- Joins the upper and lower skin of a wing panel from inside, along the seam at its leading edge.
- Skins: aluminium, 0.38 thick. The seam runs from 0 to 438 mm from the wing's centre.
- Outer section: 43 thick on a 234 chord for the first 56 mm, then tapering to 38.5 on 222 at the outer end (NACA four-digit form).
- A rib fills the first 8 mm. A hoop at 358 to 366 leaves 0.9 mm behind the skin.
- Another panel slides past inside; its nose is 4 mm behind the outer one.
- Twist of 15 N m in a box of 6,300 mm² puts 1.2 N on each millimetre of seam.
- Needed: 400 a year.

The seam wants the same small lap over its whole length, so an extruded profile, sawn to 426 mm, is the natural form. ASA is soft enough to bed into the nose under light pressure.

The profile is a curved channel, 0.6 mm thick. With 0.1 mm of glue it takes 0.7 of the hoop's 0.9 mm, and leaves about 2.9 mm to the sliding panel's nose.

Each side laps its skin by about 6 mm. The seam's shear of 1.2 N/mm then loads the glue with 0.2 MPa.

The nose is sharper at the outer end, and one profile must serve both. It is drawn to the sharper end. At the blunt end it touches in the middle and leaves about 0.4 mm at its edges, which glue can fill; the other way round it would jam. It starts at 10 mm, clear of the rib, and ends at 436.

CAD program (build123d, mm):

```python
"""Inner nose strip."""

import math
from build123d import *

WING_Z = 114  # chord plane above the belly
GLUE = 0.1  # bond line
ROOT_X, INNER_JOINT, OUTER_JOINT, CAP_X = 56, 440, 818, 1172
BAND_LIP = 2
MIDDLE_TRAVEL, TIP_TRAVEL = 345, 340
CENTRE_BOSS = 8
BUSH_FLANGE = 2
MIDDLE_RIB_W = 12
MIDDLE_X = CENTRE_BOSS + BUSH_FLANGE + MIDDLE_TRAVEL  # hidden root of the middle panel
TIP_X = MIDDLE_X + MIDDLE_RIB_W + BUSH_FLANGE + TIP_TRAVEL  # hidden root of the tip panel
INNER = [(ROOT_X, 0, 234, 43, 8.2, 0), (INNER_JOINT - BAND_LIP, 0, 222, 38.5, 7.6, 0)]
INNER_SKIN = [(2 * GLUE, *INNER[0][1:]), *INNER]  # the inner panels meet on the centre rib
CENTRE_PANEL_Y = (76, 90, 154, 168)
MIDDLE = [(MIDDLE_X + 2, 4, 210, 34, 6.8, 1), (INNER_JOINT + 2, 4, 210, 34, 6.8, 1), (OUTER_JOINT - BAND_LIP, 4, 188, 31, 6.3, 1)]
TIP = [(TIP_X, 7.5, 176, 26.5, 5.4, 2), (OUTER_JOINT + 4, 7.5, 176, 26.5, 5.4, 2), (CAP_X, 9, 142, 24.5, 4.6, 2)]
SKIN = 1.0
METAL_SKIN = 0.38
STRIP_T = 0.6
STRIP_DEPTH = 3.5
NOSE_STRIPS = {"Inner": (INNER, 10, 436), "Middle": (MIDDLE, 369, 814), "Tip": (TIP, 829, 1163)}  # panel, from and to
EDGE = 1.5  # half the trailing edge's thickness
DUCT_Y = 125
DUCT_W = 72
SIDES = (1, -1)  # left, right


def station(panel, x):
    """The panel's section at x."""
    a, b = next(((a, b) for a, b in zip(panel, panel[1:]) if x <= b[0]), panel[-2:])
    return tuple(u + (v - u) * (x - a[0]) / (b[0] - a[0]) for u, v in zip(a, b))


def on_foil(section, share, side, duct=0, edge=EDGE):
    """The point at that share of the chord: side 1 above, -1 below, 0 on the mean line. NACA four-digit thickness."""
    x, nose, tail, thick, camber, lift, *raised = section
    half = 5 * thick * (0.2969 * share**0.5 - 0.126 * share - 0.3516 * share**2 + 0.2843 * share**3 - 0.1036 * share**4) + edge * share**2
    y = nose + (tail - nose) * share
    bead = duct * math.cos(math.pi * min(abs(y - DUCT_Y) / DUCT_W, 0.5)) ** 2 * (side < 0)
    a, b, c, d = CENTRE_PANEL_Y
    panel = sum(raised) * max(min((y - a) / (b - a), (d - y) / (d - c), 1), 0) * (side > 0)
    return Vector(x, y, lift + camber * share * (1 - share) * (5.2 - 2.6 * share) + side * half - bead + panel)


def flank(section, side, inset=0.0, duct=0, to=None, edge=EDGE, count=28):
    """Points from the nose aft along one side, inset from the skin; they end at y = to, or where the two sides close."""
    x, nose, tail, _, _, lift = section[:6]
    last = (min(to or tail, tail - max(inset, 0)) - nose) / (tail - nose)
    while (on_foil(section, last, 1, 0, edge) - on_foil(section, last, -1, 0, edge)).Z < 2 * inset + 0.9:
        last -= 0.002
    spot = lambda u: on_foil(section, last * (1 - math.cos(u * math.pi / 2)), side, duct, edge)
    points = [Vector(x, nose + inset, lift)]
    for k in range(1, count + 1):
        way = (spot(k / count) - spot(k / count - 1e-4)).normalized()
        points.append(spot(k / count) + Vector(0, way.Z, -way.Y) * side * inset)
    points[-1] = Vector(x, spot(1).Y - (0 if to else min(inset, 0)), points[-1].Z)
    return points


def gauge(panel):
    return METAL_SKIN if panel in (INNER, INNER_SKIN) else SKIN


def nose_profile(panel, *ends):
    """It fits the panel's sharpest nose; y from the nose, z from the seam."""
    section = min((station(panel, x) for x in ends), key=lambda s: s[3] ** 2 / (s[2] - s[1]))
    faces = [[flank(section, side, inset, to=section[1] + STRIP_DEPTH, count=6)[:-1] for side in SIDES] for inset in (gauge(panel) + GLUE, gauge(panel) + GLUE + STRIP_T)]
    outside, inside = ([(round(p.Y - section[1], 2), round(p.Z - section[5], 2)) for p in upper[::-1] + lower[1:]] for upper, lower in faces)
    return outside + inside[::-1]


def make_strip(profile, panel, start, end):
    """A sawn profile. A seam's strip is bonded half to each skin, so that they form a lap joint."""
    with BuildPart() as strip:
        with BuildSketch(Plane.YZ):
            with BuildLine():
                Polyline(*profile(panel, start, end), close=True)
            make_face()
        extrude(amount=(end - start) / 2, both=True)
    return strip.part


WING = Pos(0, 0, WING_Z)


def strips(profile, panel, start, end):
    """The left and the right strip, along the panel's nose or tail."""
    k, strip = 1 if profile is nose_profile else 2, make_strip(profile, panel, start, end)
    a, b = station(panel, start), station(panel, end)
    return [WING * Location((hand * (start + end) / 2, (a[k] + b[k]) / 2, a[5]), hand * math.degrees(math.atan2(b[k] - a[k], end - start))) * strip for hand in SIDES]


result = [strip for strip in strips(nose_profile, *NOSE_STRIPS['Inner'])][0]
```
